A locking gas spring holds a ride's restraint at any angle. This part joins the spring to the restraint's hinge shaft.

Origin at the hinge axis, x forward, z up, restraint shut:
- the shaft ends in a 35 mm square, 12.2 mm long, sides along x and z, clamped by a washer;
- the spring's foot is at (41, -367); between eyes it measures 304 mm shut and 431 mm at 90° open, and it lies ahead of the hinge;
- its upper eye, 14 mm wide, turns on a 20 mm pin pressed into this part, 0.2 mm off the outer side;
- its barrel, in line with that eye, is 40 mm thick from 75 mm beyond the pin's centre;
- the restraint's worst torque is 1,200 N m, all of it on the spring;
- a 12 mm sensor faces the inner side at radius 68 mm, -50°, 2 mm away. It must see this part up to 15° open, and lose it by 30°.

Two per ride, 50 a year.

The spring's two lengths fix the pin. A stroke of 127 mm over a quarter turn needs a radius of 127 / (2 sin 45°) = 90 mm, starting 45° below level.

Shut, the spring acts on a lever of 68 mm, so 1,200 N m becomes 17.6 kN. I cut the lever from heat-treated 42CrMo4 plate, 12.7 mm thick, which stands 0.5 mm beyond the shaft's square so that the washer clamps it. The eye pulls 7.2 mm outside the plate, 13.55 mm from its middle, so the pin also tilts in its hole. At the outer edge it bears with 17.6 kN / (20 × 12.7) × (1 + 6 × 13.55 / 12.7) = 513 MPa; such plate yields at about 750 MPa, so the hole holds.

The outline is a hub of 38 mm radius running straight into an end of 22 mm radius. That leaves 12 mm of steel round the pin. The same taper serves the sensor: at 15° open the lever still covers its centre, and at 30° it has passed clear. The square is broached and the pin's hole reamed; blackening is enough.

The spring limits the hub's size: at 90° open the barrel's shoulder would run 0.1 mm into the flank of a lever with a 40 mm hub. The radius of 38 mm clears the barrel by 1.5 mm and still serves the sensor at both angles.

The model, in CadQuery:

```python
"""Spring lever, drawn flat and shut: origin on the hinge axis, x forward, y up, z through the plate."""

import math
import cadquery as cq


def sin(angle):
    return math.sin(math.radians(angle))


def cos(angle):
    return math.cos(math.radians(angle))


def polar(radius, angle, centre=(0, 0)):
    return centre[0] + radius * cos(angle), centre[1] + radius * sin(angle)


HINGE_SQUARE = 35
LOCK_PLATE, LOCK_HUB_R, LEVER_R, LEVER_ANGLE, SQUARE_PLAY = 12.7, 38, 90, -45, 0.16  # a larger hub's flank would near the spring's barrel at 90 degrees open
SPRING_PIN = 20
LEVER_END_R = 22

pin = polar(LEVER_R, LEVER_ANGLE)
flank = math.degrees(math.acos((LOCK_HUB_R - LEVER_END_R) / LEVER_R))  # from the lever's axis to the normal of either flank

lever = (
    cq.Workplane("XY")
    .moveTo(*polar(LOCK_HUB_R, LEVER_ANGLE + flank))
    .threePointArc(polar(LOCK_HUB_R, LEVER_ANGLE + 180), polar(LOCK_HUB_R, LEVER_ANGLE - flank))
    .lineTo(*polar(LEVER_END_R, LEVER_ANGLE - flank, pin))
    .threePointArc(polar(LEVER_END_R, LEVER_ANGLE, pin), polar(LEVER_END_R, LEVER_ANGLE + flank, pin))
    .close()
    .moveTo(0, 0)
    .rect(HINGE_SQUARE + SQUARE_PLAY, HINGE_SQUARE + SQUARE_PLAY)
    .moveTo(*pin)
    .circle(SPRING_PIN / 2)
    .extrude(LOCK_PLATE)
)

result = lever
```
